Two latches hold the door of an industrial switch box shut against a foam gasket that pushes it outward; they are worked by hand, without a tool, indoors and in rain, and 6,000 are needed a year. Each turns on a 3 mm pin, 38 mm long, beside the box's wall, and a fixed knuckle 17 mm long takes the middle of the pin. Measured from the pin's axis, a ledge on the door, 48 mm wide, has its front face 36.9 mm forward and reaches from 1.4 to 9.6 mm outward; a pull of 200 N on the door's edge may fall on one latch alone.

The latch has to stay shut without a spring or catch of its own, so the gasket holds it. Its end is a roll 11 mm across that hooks in front of the ledge. Closed, the arm leans out by 13 degrees and the roll bears 7.3 mm outward of the pin. The door's push forward then turns the arm inward, toward the wall. To open it, the user swings the roll out over the ledge's edge, 2.3 mm further on, and its round surface slides over.

It is one piece of 1.5 mm DC01, blanked and curled at both ends, which suits 6,000 a year, then zinc plated. Two knuckles of 10.2 mm straddle the fixed one with 0.3 mm a side. The arm widens from 38 to 48 mm to use the whole ledge.

The knuckles are the weakest place. 200 N acts 2.35 mm off the sheet's middle; over 2 x 10.2 x 1.5²/6 = 7.65 mm³ that is 61 MPa. The straight pull adds 200/(2 x 10.2 x 1.5) = 6.5 MPa, which makes 68 MPa, well under DC01's 140. The gasket's push on the latch comes on top of the 200 N; the two together may reach 410 N before the knuckles yield. The gasket covers 17,400 mm² and is squeezed from 6 to 4 mm. A soft sponge then presses with about 0.03 MPa, or 520 N, and a quarter of that, 130 N, hangs on each latch. The 330 N in all make 112 MPa, still under 140. A firm sponge could use up the rest, so it must press with no more than 0.04 MPa at that squeeze.

The part in build123d (millimetres):

```python
"""Latch. The pin's axis lies along y at x = 0, z = 3.1. The arm is drawn without its lean: -x is forward and +z points toward the wall."""

from build123d import *

SHEET = 1.5
HINGE_L = 38
KNUCKLE_L = 17
KNUCKLE_R = 1.6
CURL = 260
CURL_END = 1.6
LATCH_W = 48
LATCH_L = 43
LATCH_LEAN = 13
ROLL_R = 4
CUT = Mode.SUBTRACT


def outline(points, r=0):
    """A polygon with rounded corners, run counterclockwise."""
    points = [Vector(p) for p in points]
    if sum(a.cross(b).Z for a, b in zip(points, points[1:] + points[:1])) < 0:
        points.reverse()
    face = Face(Wire.make_polygon(points))
    return face.fillet_2d(r, face.vertices()) if r else face


def rect(x0, x1, y0, y1, r=0):
    return outline([(x0, y0), (x1, y0), (x1, y1), (x0, y1)], r)


def pad(face, z0, z1, draft=0, mode=Mode.ADD):
    """Extrudes a face from z0 to z1, narrowing by the draft."""
    face = face.moved(Pos(0, 0, z0))
    return extrude(face if z1 > z0 else -face, abs(z1 - z0), taper=draft, mode=mode)


def flange(start, end, t, *run):
    """Carries a sheet on from an edge (the sheet lies to its left) by lengths and (angle, inside radius) bends."""
    start, end = Vector(start), Vector(end)
    plane = Plane((start + end) / 2 + (0, 0, t / 2), end - start, (end - start).cross(Vector(0, 0, 1)))
    for step in run:
        section = Face.make_rect((end - start).length, t, plane)
        if isinstance(step, tuple):
            angle, side = abs(step[0]), 1 if step[0] > 0 else -1
            axis = Axis(plane.origin + plane.y_dir * side * (step[1] + t / 2), plane.x_dir * -side)
            revolve(section, axis, angle)
            spin = Axis((0, 0, 0), axis.direction)
            plane = Plane(axis.position + (plane.origin - axis.position).rotate(spin, angle), plane.x_dir, plane.z_dir.rotate(spin, angle))
        else:
            extrude(section, step, plane.z_dir)
            plane = plane.offset(step)


def forked_leaf(length):
    """A leaf with two knuckles that straddle the fixed one."""
    gap = KNUCKLE_L / 2 + 0.3
    pad(rect(-length, 0, -HINGE_L / 2, HINGE_L / 2), 0, SHEET)
    pad(rect(-4, 0, -gap, gap), 0, SHEET, mode=CUT)
    for y0, y1 in (-HINGE_L / 2, -gap), (gap, HINGE_L / 2):
        flange((0, y0), (0, y1), SHEET, (CURL, KNUCKLE_R), CURL_END)


with BuildPart() as p:  # its roll rides over the ledge's edge, and the gasket pulls it home
    forked_leaf(12)
    pad(outline([(-12, -HINGE_L / 2), (-12, HINGE_L / 2), (-30, LATCH_W / 2), (-LATCH_L, LATCH_W / 2), (-LATCH_L, -LATCH_W / 2), (-30, -LATCH_W / 2)]), 0, SHEET)
    flange((-LATCH_L, LATCH_W / 2), (-LATCH_L, -LATCH_W / 2), SHEET, (270 + LATCH_LEAN, ROLL_R), CURL_END)

result = p.part
```
